- For the foot of a walking robot that weighs about 73 kg and works on smooth concrete, steel plate and workshop dirt.
- It must grip, soften each step, and protect the foot's edge from knocks.
- Datum: the ankle axis; y forward, z up. The floor is at z −60.
- Above it: a flat aluminium plate at z −40, with round ends, from y −68 to 145, 52 mm wide at the heel and 60 mm at the toe. The sole is fixed to it over the whole face.
- Also above it: the rim of a plastic foot cover, from y −82 to 171 and up to 90 mm wide at y 110. It stands on the sole and must not overhang it.
- The whole weight may come on heel or toe alone.
- 600 a year.

Grip and damping both point to natural rubber, pressed in a shut mould. The mould also forms the tread, so nothing is cut afterwards.

Plate and floor fix the thickness at 20 mm. The outline is 260 mm long and 96 mm wide, which leaves 1 to 4 mm outside the cover's rim, so the rubber meets a wall first.

Eight grooves, 4 mm wide and 2.5 mm deep, run across the underside and give dirt somewhere to go. They continue up the sides, 2 mm deep. An 8 mm hollow under the arch leaves heel and forefoot as two separate contact areas. The lower edge is rounded by 5 mm, so that it doesn't catch when the foot swings.

Six pockets, 16 × 34 mm and 11 mm deep, open upward under heel and forefoot. They soften the landing and save some 35 cm³ of rubber. The foot plate closes them all, and its rim around them leaves a continuous face for bonding.

CAD program (CadQuery, mm):

```python
"""Sole."""

import math
import cadquery as cq

ANKLE_Z = 60


def belt(plane, *wheels):
    """The outline of a belt laid anticlockwise round circles (u, v, radius)."""
    normals = [
        math.atan2(b[1] - a[1], b[0] - a[0]) - math.acos((a[2] - b[2]) / math.dist(a[:2], b[:2]))
        for a, b in zip(wheels, wheels[1:] + wheels[:1])
    ]
    for k, (u, v, r) in enumerate(wheels):
        sweep = (normals[k] - normals[k - 1]) % math.tau
        turns = [normals[k - 1] + sweep * share for share in (0, 0.5, 1)]
        start, middle, end = [(u + r * math.cos(t), v + r * math.sin(t)) for t in turns]
        plane = plane.lineTo(*start) if k else plane.moveTo(*start)
        plane = plane.threePointArc(middle, end)
    return plane.close()


SOLE_TOP = -40
SOLE = [(0, -47, 38), (0, 112, 48), (0, 140, 35), (0, 112, 48)]
TREADS = (-62, -44, -26, 62, 82, 102, 122, 142)

ground = cq.Workplane("XY", origin=(0, 0, -ANKLE_Z))

sole = belt(ground, *SOLE).extrude(SOLE_TOP + ANKLE_Z).faces("<Z").edges().fillet(5)

# grooves up the sides, 2 deep
groove_height = SOLE_TOP - 7 + ANKLE_Z
core = belt(ground, *((u, v, r - 2) for u, v, r in SOLE)).extrude(groove_height)
grooves = (
    ground.pushPoints([(0, y + 2) for y in TREADS])
    .rect(120, 4)
    .extrude(groove_height)
    .cut(core)
)

# the arch and the treads across the underside
arch = (
    cq.Workplane("YZ")
    .polyline([(-8, -ANKLE_Z - 1), (46, -ANKLE_Z - 1), (30, 8 - ANKLE_Z), (-4, 8 - ANKLE_Z)])
    .close()
    .extrude(60, both=True)
)
treads = (
    cq.Workplane("YZ")
    .pushPoints([(y + 2, 0.75 - ANKLE_Z) for y in TREADS])
    .rect(4, 3.5)
    .extrude(60, both=True)
)

# pockets in the top
pockets = (
    cq.Workplane("XY", origin=(0, 0, SOLE_TOP - 11))
    .pushPoints([(x + 8, y + 17) for x in (-20, 4) for y in (-54, 52, 94)])
    .rect(16, 34)
    .extrude(11)
    .edges("|Z")
    .fillet(5)
)

result = sole.cut(grooves).cut(arch).cut(treads).cut(pockets)
```
